This is the upper half of a folding quadcopter's body. It closes over the electronics and keeps four arms in their pivots. Sizes are in mm: z from the ground, x from the centreline, y toward the tail.

- Hollow arm pivots, 9.4 diameter: at (±25, −44), z 49.6 to 52.5, and at (±28, 42), z 24.1 to 27. Four leads, two of 1 mm and two of 0.6 mm, leave each sideways.
- The front arms, 12.6 wide, swing 116° rearward from 31.5° ahead of square. Their backs rise from z 49.5 at 17 from the pivot to z 55.5 at 47.
- The lower half meets it at z 47.5 ahead of y −10 and at z 24.2 behind y −6.
- Six 1.7 mm screws come from below at (±24, −70), (±13.3, −13) and (±21.3, 52.4). The lower half's bosses end there at z 47.5, 52.5 and 24.2.
- A battery slides in at the tail, y 56: 31 wide, top at z 47.8, keys above at x ±11.1 to 12.3. Its side latches, out to x ±17.9 and up to z 43.5, hook behind the tail with 0.75 barbs.
- A back cover, y −31 to 50 and up to 38 wide, lies sunk in the top. Two 1.4 mm screws come from below into its 3 mm bosses at (0, −25) and (0, 44), which end at z 62.7 and 64.9. The GPS module, 18 square, hangs under it at y −6.
- A visor, 2.4 thick, fills the open nose, its front at y −85 on the centreline. The two halves hold it, with pins behind it at x ±9.6.
- Each rotor pulls up 1.2 N, up to 95 from its pivot.
- Outdoor use; 100,000 a year.

Each rotor puts up to 1.2 x 95 = 114 N mm into its pivot, so the seats must be part of the shell. At 100,000 a year I mould it in ABS with a 1.3 mm wall and 1° of draft.

The pivots run in 9.5 mm seats inside 12 mm bosses. Each seat has a gap that is open at the bottom, so the shell can be lowered over leads already in place.

The openings for the front arms and the mouth of the battery bay have edges that mostly lean 3°. Cavity and core shut on each other there, and no slides are needed. Inside, a wall on each flank gives the folded front arm something to lie against.

Two roof rails bear on the battery and guide its keys. Three ribs tie each rail to the flank. The screw bosses are 3.6 mm across, the rear pair 4.8 mm, with 1.35 mm pilots, and each has a 0.8 mm spigot that locates the lower half.

The part in build123d (millimetres):

```python
"""Top shell."""

import functools
import math
from build123d import *

WALL = 1.1
CANOPY_WALL = 1.3
DRAFT = 1.0
BOSS_DRAFT = 0.6
LEAN = math.tan(math.radians(DRAFT))
PLAY, LEAD_IN = 0.2, 0.3
SHUT_OFF, INSIDE_R = 3.0, 0.5  # lean of a window's edge, along which cavity and core shut on each other; radius of inside corners
SHUT_LEAN = math.tan(math.radians(SHUT_OFF))
CLEAR = 1.6
BOSS = 3.0
BIG_PILOT = 1.35
BIG_BOSS = 3.6
REAR_SEAM = 24.2
LUG_TOP = 32
CHIN_Z = 37.8
EYE_Z = 47.5
NOSE_Y, NOSE_R, CHIN_END, SEAM_STEP, TAIL_Y = -85, 100, -22.5, (-10, -6), 56
CANOPY = [(-89, 28.4, 48.2, 21, 51.8, 49), (-81.5, 30, 50, 22, 55.2, 52.7), (-72, 31.6, 52.6, 24.5, 59.4, 57.6), (-59, 32.8, 56, 27, 63.6, 63),
          (-44, 33.3, 58, 27.5, 65.6, 66.2), (-31, 33.3, 58.4, 26, 66.5, 67.8), (-25, 32.2, 59.2, 24.5, 67, 68.3), (-18, 26.5, 61.4, 21.5, 67.5, 68.7),
          (-10, 21.2, 64, 19, 68, 69), (2, 21.8, 65, 19, 68.5, 69.3), (16, 22.3, 65, 18.8, 69.1, 69.8), (30, 22.3, 64, 18.4, 69.4, 70.1),
          (42, 20.2, 58, 15.5, 69.6, 70.2), (62, 19.8, 49, 12, 69.6, 70.2)]
CHIN = [(-89, 28.4, 46.6, 21, 42.4, 45.4), (-81.5, 30, 44.8, 22, 39.9, 42.9), (-72, 31.6, 43, 26, 38.2, 38.8), (-59, 32.8, 42, 29, CHIN_Z, CHIN_Z),
        (-44, 33.3, 41.5, 30, CHIN_Z, CHIN_Z), (-31, 33.3, 41.5, 30, CHIN_Z, CHIN_Z), (-18, 31, 41.5, 28, CHIN_Z, CHIN_Z)]
LUG = [(22.6, 32.5), (35.5, 34.5), (35.5, 48.5), (22, TAIL_Y)]
BACK = [(0, -31), (10, -30), (19.3, -26.5), (17, -10), (14.5, 14), (12.5, 38), (11, 50)]
BACK_SCREWS, BACK_SEAT, BACK_WINDOW = (-25, 44), (62.7, 64.9), (10.3, -20.5, 39.5)
GATE_POCKET = (5, 0.7)  # width, and reach behind the back cover: room for the stub of its gate
TAIL_FACET, TAIL_BLEND, LUG_BLEND = ((17, TAIL_Y, 62.5), (0.7, 0.6, 0.4)), 3.6, 2.6
SHELL_SCREWS = [(24, -70, EYE_Z), (13.3, -13, 52.5), (21.3, 52.4, REAR_SEAM)]  # x, y, height of the joint
SHELL_PILOT, PILOT_POINT, SPIGOT = 6, 1.5, 0.8  # depths of the pilot hole, of its tapered end and of the boss in its socket
RAIL_T, RAIL_TIES = 1.2, (2, 18, 33)  # thickness of the roof rails; y of the ribs that tie them to the flanks
VISOR_T = 2.4
VISOR_STOP = 10
FRONT = dict(hinge=(25, -44, 41.5), length=92, heading=-31.5, fold=116, ramp=(17, 47), root=(0, 8), splay=15, gap=230, pod_screws=(45, 135))
REAR = dict(hinge=(28, 42, 10), length=95, heading=33, fold=-120, ramp=(17, 46), root=(6, 14), splay=-14, gap=140, pod_screws=(120,))
ARM_R = 6.3
PIVOT_SEAT = 9.5
SOCKET = 12
PACK_W = 15.5
PACK_Z = (24.4, 47.8)
PACK_SEAM = 32.5
KEY_X = (11.1, 12.3)
KEY_H = 1.4
BAY_PLAY = 0.3
LATCH_X = (16.3, 17.9)
LATCH_H = 11
BOTTOM = (Align.CENTER, Align.CENTER, Align.MIN)
SIDES = (1, -1)


def post(x, y, z0, z1, d, lean=0.0):
    """A round boss or hole, d across at z0, which narrows by lean degrees toward z1."""
    high = abs(z1 - z0)
    with BuildPart(Plane((x, y, z0), x_dir=(1, 0, 0), z_dir=(0, 0, z1 - z0))) as part:
        if lean:
            Cone(d / 2, d / 2 - high * math.tan(math.radians(lean)), high, align=BOTTOM)
        else:
            Cylinder(d / 2, high, align=BOTTOM)
    return part.part


def peg(x, y, z0, z1, d, lean=0.0, lead=LEAD_IN):
    """A post with a lead-in at z1."""
    with BuildPart() as part:
        add(post(x, y, z0, z1, d, lean))
        chamfer(part.edges().filter_by(GeomType.CIRCLE).sort_by(Axis.Z)[-1 if z1 > z0 else 0], lead)
    return part.part


def bore(x, y, z0, z1, d, lean=0.0, lead=LEAD_IN):
    """A hole with a lead-in at its mouth, z0."""
    with BuildPart() as part:
        add([post(x, y, z0, z1, d, lean), post(x, y, z0, z0 + math.copysign(2 * lead, z1 - z0), d + 2 * lead, 45)])
    return part.part


def prism(points, z0, z1, lean=0.0, inset=0.0, corner=0.0):
    """An outline at z0, drawn in by inset and extruded to z1 with draft."""
    if sum(a[0] * b[1] - a[1] * b[0] for a, b in zip(points, points[1:] + points[:1])) < 0:
        points = points[::-1]
    with BuildPart() as part:
        with BuildSketch(Plane.XY.offset(z0)) as outline:
            Polygon(*points, align=None)
            if inset:
                offset(amount=-inset, kind=Kind.INTERSECTION)
            if corner:
                fillet(outline.vertices(), corner)
        extrude(amount=abs(z1 - z0), dir=(0, 0, z1 - z0), taper=lean)
    return part.part


def block(x0, x1, y0, y1, z0, z1, lean=0.0):
    """A rib or pocket with these sizes at z0, drafted toward z1."""
    grow = abs(z1 - z0) * math.tan(math.radians(lean))
    with BuildPart() as part:
        for z, less in ((z0, 0), (z1, grow)):
            with BuildSketch(Plane.XY.offset(z)):
                with Locations(((x0 + x1) / 2, (y0 + y1) / 2)):
                    Rectangle(abs(x1 - x0) - 2 * less, abs(y1 - y0) - 2 * less)
        loft(ruled=True)
    return part.part


def across(points, plane, half=60.0):
    """A side outline, extruded both ways."""
    with BuildPart() as part:
        with BuildSketch(plane):
            Polygon(*points, align=None)
        extrude(amount=half, both=True)
    return part.part


def turned(points):
    """A profile of (radius, z), revolved."""
    with BuildPart() as part:
        with BuildSketch(Plane.XZ):
            Polygon(*points, align=None)
        revolve(axis=Axis.Z)
    return part.part


def roots(shape, *places):
    """The square inside corners of a symmetric shape that lie in one of the places; each place is a test of an edge's middle on the left side, and of its length."""
    faces, found = {}, []
    for face in shape.faces():
        for edge in face.edges():
            faces.setdefault(edge, []).append(face)
    for edge, sides in faces.items():
        at = edge @ 0.5
        if len(sides) == 2 and any(place(Vector(abs(at.X), at.Y, at.Z), edge.length) for place in places):
            if sides[0].normal_at(at).cross(sides[1].normal_at(at)).dot(edge % 0.5) < -0.7:
                found.append(edge)
    return found


def ring(x, y, d, z0, z1):
    """The place of the root of a round boss, d across, between two heights."""
    return lambda at, long: z0 < at.Z < z1 and abs(math.hypot(at.X - x, at.Y - y) - d / 2) < INSIDE_R and long > d / 3


def both_sides(half):
    return half + [(-x, y) for x, y in half[::-1] if x]


def polar(r, angle):
    return Vector(r, 0).rotate(Axis.Z, angle)


def even(rows, step):
    """Rows at even steps, on curves that pass through the given ones without overshoot."""
    rates = [[(v - u) / (b[0] - a[0]) for u, v in zip(a, b)] for a, b in zip(rows, rows[1:])]
    slopes = [rates[0], *([2 * p * q / (p + q) if p * q > 0 else 0 for p, q in zip(a, b)] for a, b in zip(rates, rates[1:])), rates[-1]]
    count, out = round((rows[-1][0] - rows[0][0]) / step), []
    for i in range(count + 1):
        s = rows[0][0] + (rows[-1][0] - rows[0][0]) * i / count
        k = min(sum(r[0] <= s for r in rows), len(rows) - 1) - 1
        h = rows[k + 1][0] - rows[k][0]
        t = (s - rows[k][0]) / h
        out.append([(1 + 2 * t) * (1 - t) ** 2 * a + t * (1 - t) ** 2 * h * p + t * t * (3 - 2 * t) * b + t * t * (t - 1) * h * q
                    for a, b, p, q in zip(rows[k], rows[k + 1], slopes[k], slopes[k + 1])])
    return out


def root_radius(arm):
    return ARM_R - LEAN * arm["root"][0]


@functools.cache
def skin(way, depth=0.0):
    """The canopy (way 1) or the chin (-1) as a solid, depth under its outer face."""
    rows, foot = (CANOPY, REAR_SEAM - 4) if way > 0 else (CHIN, EYE_Z + 6)
    net = []
    for y, width, flank_z, x, z, crown in even(rows, 4):
        flank = [Vector(width - way * LEAN * (h - EYE_Z), y, h) for h in (foot + way * depth, (foot + flank_z) / 2, flank_z - way * 1.5, flank_z)]
        shoulder = Vector(x, y, z)
        half = [*flank, (flank[-1] + shoulder) / 2 + Vector(0.7, 0, way * 0.7), shoulder, Vector(0.62 * x, y, crown + 0.3 * (z - crown)), Vector(0.4 * x, y, crown)]
        net.append(half + [Vector(-p.X, y, p.Z) for p in half[::-1]])
    sections = []
    for i, row in enumerate(net):
        poles, last = [], len(row) - 1
        for j, p in enumerate(row):
            along = net[min(i + 1, len(net) - 1)][j] - net[max(i - 1, 0)][j]
            around = sum(((b - a).normalized() for a, b in ((row[max(j - 1, 0)], p), (p, row[min(j + 1, last)])) if a is not b), Vector())
            n = along.cross(around).normalized() * way
            poles.append(p - Vector(n.X, 0, n.Z) * (depth / (n.X ** 2 + n.Z ** 2)))
        knots = [0, 0, 0, *range(last - 1), *[last - 2] * 3]
        sections.append(Wire([Edge.make_bspline(poles, knots, 3), Edge.make_line(poles[-1], poles[0])]))
    return Solid.make_loft(sections)


def nose(depth=0.0):
    """All that lies behind the curved face of the nose."""
    return post(0, NOSE_Y + NOSE_R, 0, 90, 2 * (NOSE_R - depth))


def tail(depth=0.0):
    """All that lies behind the tail's wall, its rounded top edge and its two corner facets."""
    y, top, blend = TAIL_Y - depth, CANOPY[-1][-1] + 0.3 - depth, TAIL_BLEND - depth
    corner = y - LEAN * (top - REAR_SEAM)
    (px, py, pz), (nx, ny, nz) = TAIL_FACET
    with BuildPart() as part:
        with BuildSketch(Plane.YZ) as side:
            Polygon((y + LEAN * REAR_SEAM, 0), (90, 0), (90, 90), (corner - blend - 1, 90), (corner - blend - 1, top), (corner, top), align=None)
            fillet(side.vertices().sort_by_distance((corner, top))[0], blend)
        extrude(amount=60, both=True)
        for s in SIDES:
            with Locations(Plane((s * px, py, pz), z_dir=(s * nx, ny, nz)).offset(-depth - 1.5)):
                Box(50, 50, 20, align=BOTTOM)
    return part.part


def under_seam():
    """All that lies below the seam between the two shells."""
    return across([(-130, -30), (100, -30), (100, REAR_SEAM), (SEAM_STEP[1], REAR_SEAM), (SEAM_STEP[0], EYE_Z), (-130, EYE_Z)], Plane.YZ, 80)


def swing(arm, half, reach, z0, z1, lean):
    """The room that the left arm sweeps, half to each side of its line at z0; it narrows by lean degrees toward z1."""
    start, end = sorted((arm["heading"], arm["heading"] + arm["fold"]))
    middle = (start + end) / 2
    apex = polar(-half / math.sin(math.radians(end - middle)), middle)
    corners = [apex, polar(reach, start) + polar(half, start - 90), polar(reach + 12, middle), polar(reach, end) + polar(half, end + 90)]
    return prism([(p.X + arm["hinge"][0], p.Y + arm["hinge"][1]) for p in corners], z0, z1, lean)


def pair(solid):
    return [solid, mirror(solid, Plane.YZ, mode=Mode.PRIVATE)]


def arm_opening():
    """The left front arm's opening in the top shell, in plan."""
    x, y, z = FRONT["hinge"]
    folded = Location((x, y), (0, 0, FRONT["heading"] + FRONT["fold"]))
    with BuildPart() as part:
        add(swing(FRONT, ARM_R + 0.9, 33, z, z + 18, SHUT_OFF))
        add(folded * block(22, 34.2, -4, ARM_R + 3.5, z, z + 18, SHUT_OFF))
    return part.part


@functools.cache
def upper_slots():
    """The openings for the front arms, arched over their rising backs."""
    x, y, z = FRONT["hinge"]
    low, start = z + FRONT["root"][1] + 0.3, FRONT["ramp"][0] - 0.5
    with BuildPart() as part:
        add(arm_opening())
        add(Pos(x, y) * turned([(0, z), (50, z), (50, low + 7), (start + 16, low + 7), (start, low), (0, low)]), mode=Mode.INTERSECT)
    return pair(part.part)


def slot_wall(arm, z0, z1):
    """The wall that the folded left arm lies against."""
    folded = Location(arm["hinge"][:2], (0, 0, arm["heading"] + arm["fold"]))
    way, face = math.copysign(1, arm["fold"]), root_radius(arm) + 0.1
    return folded * block(9, 20, way * face, way * (face + CANOPY_WALL), z0, z1, -BOSS_DRAFT)


def lugs(depth=0.0):
    outline = [(20, LUG[0][1] - 0.4), *LUG[1:]]
    with BuildPart() as part:
        add(prism(both_sides(outline), REAR_SEAM - 1 - depth, LUG_TOP - depth, DRAFT, depth, 3 - depth))
        if not depth:
            fillet(part.edges().group_by(Axis.Z)[-1], 1)
    return part.part


def lug_blend():
    """The cove between the left lug and the flank; it runs out toward both ends."""
    rows = [row for row in even(CANOPY, 2) if LUG[0][1] + 1 < row[0] < TAIL_Y - 1]
    with BuildPart() as part:
        for k, (y, width, *_) in enumerate(rows):
            x, r = width + LEAN * (EYE_Z - LUG_TOP), LUG_BLEND * (0.25 + 0.75 * math.sin(math.pi * k / (len(rows) - 1)) ** 0.5)
            low, high = (x + r, LUG_TOP - 0.2), (x - 0.3, LUG_TOP + r)
            with BuildSketch(Plane.XZ.offset(-y)):
                with BuildLine():
                    RadiusArc(low, high, 1.6 * r)
                    Polyline(high, (x - 0.6, LUG_TOP - 0.6), low)
                make_face()
        loft()
    return part.part


def back_outline(inset, z0=55, z1=80):
    return prism(both_sides(BACK), z0, z1, inset=inset, corner=3.5 - inset)


def back_seat(more=0.0):
    """The back cover's seat in plan, with the pocket behind its gate."""
    (wide, reach), rear = GATE_POCKET, BACK[-1][1]
    with BuildPart() as part:
        add([back_outline(-0.15 - more), prism(both_sides([(wide / 2, rear - 2), (wide / 2, rear + reach)]), 55, 80, inset=-more, corner=0.3 + more)])
    return part.part


def bay():
    """The mouth of the battery bay in the tail: wide for the latches, as wide as the pack above them, and notched for its two keys.
    Beside the latches the inner edge stands nearly upright for the barbs, and a bevel leans the outer edge."""
    ends, sill, step, roof = (TAIL_Y - 3, TAIL_Y + 30), REAR_SEAM - 1, PACK_SEAM + LATCH_H + BAY_PLAY, PACK_Z[1] + BAY_PLAY
    half, face = LATCH_X[1] + 0.25, TAIL_Y - LEAN * (step - REAR_SEAM) - 0.1
    with BuildPart() as part:
        for z in (sill, step):
            x, y = half - 0.15 + SHUT_LEAN * (step - z), face + LEAN * (step - z)
            with BuildSketch(Plane.XY.offset(z)):
                Polygon(*both_sides([(x - 2, y - 2), (x, y), (x, ends[1])]), align=None)
        loft(ruled=True)
        add(block(-half, half, ends[0], face + 1, sill, step, BOSS_DRAFT))
        add(block(-PACK_W - BAY_PLAY - 0.1, PACK_W + BAY_PLAY + 0.1, *ends, step - 1, roof, SHUT_OFF))
        add(pair(block(KEY_X[0] - 0.7, KEY_X[1] + PLAY + 0.1, *ends, roof - 0.5, roof + KEY_H, SHUT_OFF)))
    return part.part


def upper_seat(arm, top):
    """The left arm's seat in the top shell, with the gap through which its leads leave and a rib to the outer wall."""
    x, y, z = arm["hinge"]
    face = z + arm["root"][1] + PLAY
    with BuildPart(Location((x, y))) as part:
        add([post(0, 0, face, top, SOCKET, -BOSS_DRAFT), block(SOCKET / 2 - 1, SOCKET / 2 + 1.1, -1.6, 1.6, face + 0.2, top, -BOSS_DRAFT)])
        add([bore(0, 0, face, top + 1, PIVOT_SEAT, 0.5), Rot(0, 0, arm["gap"]) * prism([(0, -1.1), (0, 1.1), (8, 1.7), (8, -1.7)], face - 1, top + 1, BOSS_DRAFT)], mode=Mode.SUBTRACT)
    return part.part


def visor_stop(way):
    """A pin behind the visor."""
    at = polar(NOSE_R - VISOR_T - 1.1, math.degrees(VISOR_STOP / NOSE_R) - 90)
    return post(at.X, at.Y + NOSE_Y + NOSE_R, EYE_Z + way * 2, EYE_Z + way * 12, 1.8, -BOSS_DRAFT)


def back_cups(more=0.0):
    """The cups that take the back cover's screw bosses."""
    return [post(0, y, seat - more, 78, BOSS + 0.4 + 2 * more, -DRAFT) for y, seat in zip(BACK_SCREWS, BACK_SEAT)]


def back_recess(more=0.0):
    """The sunken seat of the back cover."""
    with BuildPart() as part:
        add(back_seat(more))
        add(skin(1, WALL + 0.1 + more), mode=Mode.SUBTRACT)
    return part.part


@functools.cache
def make_top_shell():
    with BuildPart() as room:
        add(skin(1, CANOPY_WALL))
        add(tail(CANOPY_WALL), mode=Mode.SUBTRACT)
        add(lugs(CANOPY_WALL))
    with BuildPart() as in_lug:  # pivot seat and screw boss
        x, y, joint = SHELL_SCREWS[2]
        add([upper_seat(REAR, LUG_TOP - WALL / 2), post(x, y, joint, LUG_TOP - WALL / 2, BIG_BOSS + 1.2, -BOSS_DRAFT), peg(x, y, joint, joint - SPIGOT, BIG_BOSS)])
    with BuildPart() as guides:  # the roof rail, which bears on the pack and guides its key, and the screw bosses
        rail, roof = KEY_X[1] + PLAY, PACK_Z[1] + BAY_PLAY
        add(block(rail, rail + RAIL_T, RAIL_TIES[0] - 1, TAIL_Y, roof, 74, -0.5))
        add([block(rail + 0.5, 24, rib - RAIL_T / 2, rib + RAIL_T / 2, roof + 1, 74, -0.5) for rib in RAIL_TIES])
        fillet(roots(guides.part, lambda at, long: at.Y > RAIL_TIES[0] and long > 2 * RAIL_T), INSIDE_R + 0.2)
        add(tail(CANOPY_WALL / 2), mode=Mode.SUBTRACT)
        for x, y, joint in SHELL_SCREWS[:2]:
            add([post(x, y, joint, 74, BIG_BOSS, -BOSS_DRAFT), peg(x, y, joint, joint - SPIGOT, BIG_BOSS)])
        add(visor_stop(1))
    with BuildPart() as inside:
        add(back_seat(WALL))
        add(skin(1, WALL + 0.1 + CANOPY_WALL), mode=Mode.SUBTRACT)
        add([*back_cups(WALL), *pair(slot_wall(FRONT, EYE_Z, 72)), *pair(upper_seat(FRONT, 72)), *pair(guides.part)])
        add(skin(1, WALL / 2), mode=Mode.INTERSECT)
    with BuildPart() as part:
        add(skin(1))
        add(nose(), mode=Mode.INTERSECT)
        add(tail(), mode=Mode.SUBTRACT)
        add([lugs(), *pair(lug_blend())])
        add([room.part, under_seam(), bay(), *upper_slots()], mode=Mode.SUBTRACT)
        add([inside.part, *pair(in_lug.part)])
        half, front, rear = BACK_WINDOW
        pilot = turned([(0, 0), (BIG_PILOT / 2, 0), (BIG_PILOT / 2, SHELL_PILOT - PILOT_POINT), (BIG_PILOT / 2 - 0.1, SHELL_PILOT), (0, SHELL_PILOT)])
        add([back_recess(), prism(both_sides([(half, front), (half, rear)]), 60, 75, corner=2), *back_cups(), *(post(0, y, 60, 75, CLEAR) for y in BACK_SCREWS),
             *(Pos(s * x, y, joint - SPIGOT) * pilot for x, y, joint in SHELL_SCREWS for s in SIDES)], mode=Mode.SUBTRACT)
        # The roots of the ties, of the rails above the pack's keys, of the slot walls, and of the front seats and bosses are rounded
        hinge_x, hinge_y, _ = FRONT["hinge"]
        fillet(roots(part.part, lambda at, long: at.X > PACK_W and min(abs(at.Y - rib) for rib in RAIL_TIES) < RAIL_T and long > 8), INSIDE_R)
        fillet(roots(part.part, lambda at, long: abs(at.X - rail) < RAIL_T / 2 and at.Y > RAIL_TIES[0] and at.Z > roof + KEY_H and long > 8,
                     lambda at, long: abs(at.X - rail - RAIL_T) < RAIL_T / 2 and at.Y > TAIL_Y - TAIL_BLEND and at.Z > roof + KEY_H and long > 8,
                     lambda at, long: PACK_W < at.X < hinge_x and hinge_y + SOCKET / 2 + 2 < at.Y < CHIN_END and at.Z > EYE_Z + 10 and long > 6,
                     ring(hinge_x, hinge_y, SOCKET, EYE_Z + 10, 70), ring(*SHELL_SCREWS[0][:2], BIG_BOSS, EYE_Z + 4, 70)), INSIDE_R)
    return part.part


result = make_top_shell()
```
